Design the nut for a steel lifting screw, Tr16 × 2.5, right hand. It sits on a carrier; the carrier's seat and the axis are the datum.

- The seat is a ring from 44 to 50 mm in diameter. Three shoulder screws stand on a 51 mm circle, with shoulders 5 mm thick and 6 mm high and heads 9 mm across.
- The screw's axis may be 0.7 mm off the carrier's. The nut has to find it, yet must not turn.
- Closed, a 20 mm collar on the screw stops on the nut 18 mm above the seat. The screw's thread is full only from 6.6 mm below the collar down.
- Open, a 17 mm hexagon on the screw's foot stops against the nut from below, level with the seat.
- The carrier's wall leaves a 76 mm circle.

It holds 3,000 N down, standing still, and is cranked with 300 N as a rule. Greased. Yearly need: 3,000.

Steel on greased bronze is the safe pair for a slow, loaded thread, so I use phosphor bronze, turned from a cast blank with bore and thread cut in one chucking.

The flange lies at the bottom, so its flat underside meets both the seat and the hexagon. The 26 mm body rises from it to 18 mm, where the collar stops. That height gives about 6.6 full turns. Near the closed end the screw fills fewer of them: less 6.6 mm under the collar and 0.8 mm at the bore's lower mouth, 10.6 mm or about 4.2 turns are left. So the worst is 3,000 N / (π × 14.75 × 1.25 × 4.2 mm²) ≈ 12 MPa standing still, and a tenth of that when cranked with 300 N. The bronze bears both.

To let the nut float, the flange is 5.8 mm thick under 6 mm shoulders, and its three holes are 6.5 mm for 5 mm shoulders. It can then shift 0.75 mm any way, while the screws keep it from turning. A 60 mm flange leaves 1.25 mm of metal outside the holes, and still has room to shift inside the carrier.

Both ends of the bore are opened to 16.7 mm, past the thread's root, so no thin thread edge is left.

CAD program (CadQuery, mm):

```python
"""Upper nut."""

import math
import cadquery as cq

CLOSED = 305  # height of the closed column; here it only sets where the thread starts
LEAD_IN = 0.5
PLATE_T = 3
TOP_PLATE_Z = CLOSED - PLATE_T
LEAD = 2.5  # a special lead: the column has two screws of this lead and rises 5 a turn
FLANK_ANGLE = 30
ROOT_W = 0.9
CREST_PLAY = 0.25
THREAD_DEPTH = LEAD / 2 + CREST_PLAY
RELIEF_DEPTH = THREAD_DEPTH + 0.1
TOP_THREAD = 16
TOP_BEARING = dict(bore=12, outside=26, height=9, clear=13, corner=0.3, ball=4.762, balls=11)  # 51101
NUT_SCREW = dict(d=5, length=6, thread=4, thread_l=8, neck=3, neck_l=2, head=9, height=4, key=2.5)
NUT_FLOAT, NUT_END_PLAY = 0.75, 0.2
NUT_FLANGE_T, NUT_HOLE = NUT_SCREW["length"] - NUT_END_PLAY, NUT_SCREW["d"] + 2 * NUT_FLOAT
HOUSING_WEB = 3
TOP_BEARING_Z = TOP_PLATE_Z - HOUSING_WEB - TOP_BEARING["height"]
COLLAR_H = 4
UPPER_NUT_L, UPPER_NUT_BODY, UPPER_NUT_FLANGE, UPPER_NUT_PCD = 18, 26, 60, 51
UPPER_NUT_Z = TOP_BEARING_Z - COLLAR_H - UPPER_NUT_L


def slope(degrees):
    return math.tan(math.radians(degrees))


def circle(pcd, count, start=0):
    turns = [math.radians(start + 360 * k / count) for k in range(count)]
    return [(pcd / 2 * math.cos(t), pcd / 2 * math.sin(t)) for t in turns]


NUT_SCREWS = circle(UPPER_NUT_PCD, 3)


def half_section(points):
    """The section (radius, z) of a round piece."""
    return cq.Workplane("XZ").polyline(points).close()


def thread_turn(root, crest):
    """One turn of a trapezoidal groove, from its root's radius to a little past the crest."""
    mouth = crest + math.copysign(CREST_PLAY, crest - root)
    flare = ROOT_W / 2 + abs(mouth - root) * slope(FLANK_ANGLE / 2)
    path = cq.Wire.makeHelix(LEAD, LEAD, root)
    section = half_section([(root, -ROOT_W / 2), (mouth, -flare), (mouth, flare), (root, ROOT_W / 2)])
    return section.sweep(path, isFrenet=True)


def thread_places(piece_z, start, end, nut=False):
    """Where the turns of a groove begin in a piece that stands at piece_z. A nut's lie half a lead from its screw's."""
    first = start - LEAD - (piece_z + start + nut * LEAD / 2) % LEAD
    return [(0, 0, first + k * LEAD) for k in range(math.ceil((end - first) / LEAD + 0.4))]


def nut_bore(thread, length):
    """A nut's bore from its top down, opened at both ends to beyond the thread's root."""
    core, mouth = (thread - LEAD) / 2, (thread - LEAD) / 2 + RELIEF_DEPTH
    return [(mouth, length), (core, length - RELIEF_DEPTH / 2), (core, RELIEF_DEPTH / 2), (mouth, 0)]


def upper_nut_outside():
    flange, body = UPPER_NUT_FLANGE / 2, UPPER_NUT_BODY / 2
    return [(flange, 0), (flange, NUT_FLANGE_T - LEAD_IN), (flange - LEAD_IN, NUT_FLANGE_T),
            (body + 1, NUT_FLANGE_T), (body, NUT_FLANGE_T + 1), (body, UPPER_NUT_L - LEAD_IN), (body - LEAD_IN, UPPER_NUT_L)]


def make_upper_nut():
    groove = thread_turn(TOP_THREAD / 2 + CREST_PLAY, (TOP_THREAD - LEAD) / 2).val()
    grooves = (
        cq.Workplane("XY")
        .pushPoints(thread_places(UPPER_NUT_Z, 0, UPPER_NUT_L, nut=True))
        .eachpoint(lambda place: groove.moved(place))
    )
    return (
        half_section(upper_nut_outside() + nut_bore(TOP_THREAD, UPPER_NUT_L))
        .revolve(360, (0, 0), (0, 1))
        .copyWorkplane(cq.Workplane("XY", origin=(0, 0, UPPER_NUT_L)))
        .pushPoints(NUT_SCREWS)
        .hole(NUT_HOLE)
        .cut(grooves)
    )


result = make_upper_nut()
```
